On top of a stove stands a sheet-steel hood that turns warm air, rising behind the stove, forward into the room. The stove's top radiates straight at the hood. We want a second sheet between them that shades the hood and lets air pass above and below it.

Heights are from the stove's top, depths from the firebox's front. The hood runs from 227 to 488 mm deep and is open at both ends. Its roof's underside is at 34.8 mm. Its side walls are 621 mm apart inside and lean inwards above 16 mm. Along the foot of each wall a flange 1.2 mm thick turns in to 296 mm from the centre line. A flue collar, 159 mm outside, passes through, centred 356 mm deep.

The sheet goes in from the front before the hood is fitted, and carries nothing. 3,000 a year.

The sheet only has to stand up and stay put, so it is a low bridge of 1.2 mm DC01: laser cut, folded, welded to the hood and painted with it.

Its two side legs stand on the hood's foot flanges, 606 mm apart outside. That keeps them clear of the leaning walls. The roof is 20 mm above the stove's top and leaves 18.8 mm for air below it and 14.8 mm above. It is as deep as the hood, so the hood's roof is shaded over its full depth, except round the flue.

The front edge runs on into a 20 mm lip that dips 20 degrees and steers the lower stream down along the stove's top. It also stiffens a long free edge.

The flue hole is 181 mm, 11 mm clear of the collar all round, so the sheet doesn't touch the hottest part.

The part in FreeCAD (millimetres):

```python
"""Hood vane. The second sheet in the hood; it stands on the hood's feet."""

from math import cos, radians, sin
import FreeCAD as App
import Part
from FreeCAD import Vector

CASE_T = 1.2
TOP_REAR = 488
FLUE_Y = 356
HOOD_Y = 227
HOOD_HOLE = 181
HOOD_DIP = 20
VANE_X = 303
VANE_H = 20
VANE_LIP = 20


def reach(point, length, angle):
    """The point that lies length away from point, at angle."""
    return point[0] + length * cos(radians(angle)), point[1] + length * sin(radians(angle))


def edge_at(shape, x, y, z):
    """The edge whose middle is nearest to the given point."""
    point = Vector(x, y, z)
    return min(shape.Edges, key=lambda edge: edge.CenterOfMass.distanceToPoint(point))


def front_lip(half, z, length):
    """The lip that dips along the front of the hood's sheets."""
    knee = (HOOD_Y - 1, z)
    tip = reach(knee, length, 180 + HOOD_DIP)
    under_knee = reach(knee, CASE_T / cos(radians(HOOD_DIP / 2)), 270 + HOOD_DIP / 2)
    under_tip = reach(tip, CASE_T, 270 + HOOD_DIP)
    points = [(HOOD_Y + 10, z), knee, tip, under_tip, under_knee, (HOOD_Y + 10, z - CASE_T)]
    profile = Part.makePolygon([Vector(-half, *p) for p in points + points[:1]])
    lip = Part.Face(profile).extrude(Vector(2 * half, 0, 0))
    lip = lip.makeFillet(2 * CASE_T, [edge_at(lip, 0, *knee)])
    lip = lip.makeFillet(CASE_T, [edge_at(lip, 0, *under_knee)])
    end = ((tip[0] + under_tip[0]) / 2, (tip[1] + under_tip[1]) / 2)
    return lip.makeFillet(6, [edge_at(lip, x, *end) for x in (-half, half)])


def rounded_block(half, top, radius):
    """A block from the vane's underside up to top, its upper side edges rounded."""
    depth = TOP_REAR - HOOD_Y
    block = Part.makeBox(2 * half, depth, top - CASE_T, Vector(-half, HOOD_Y, CASE_T))
    return block.makeFillet(radius, [edge_at(block, x, HOOD_Y + depth / 2, top) for x in (-half, half)])


inside = rounded_block(VANE_X - CASE_T, VANE_H - CASE_T, CASE_T)
flue = Part.makeCylinder(HOOD_HOLE / 2, VANE_H, Vector(0, FLUE_Y, 0))

vane = rounded_block(VANE_X, VANE_H, 2 * CASE_T).cut(inside)
vane = vane.fuse(front_lip(VANE_X - 3, VANE_H, VANE_LIP)).removeSplitter()
vane = vane.cut(flue)

result = vane
Part.show(result)
```
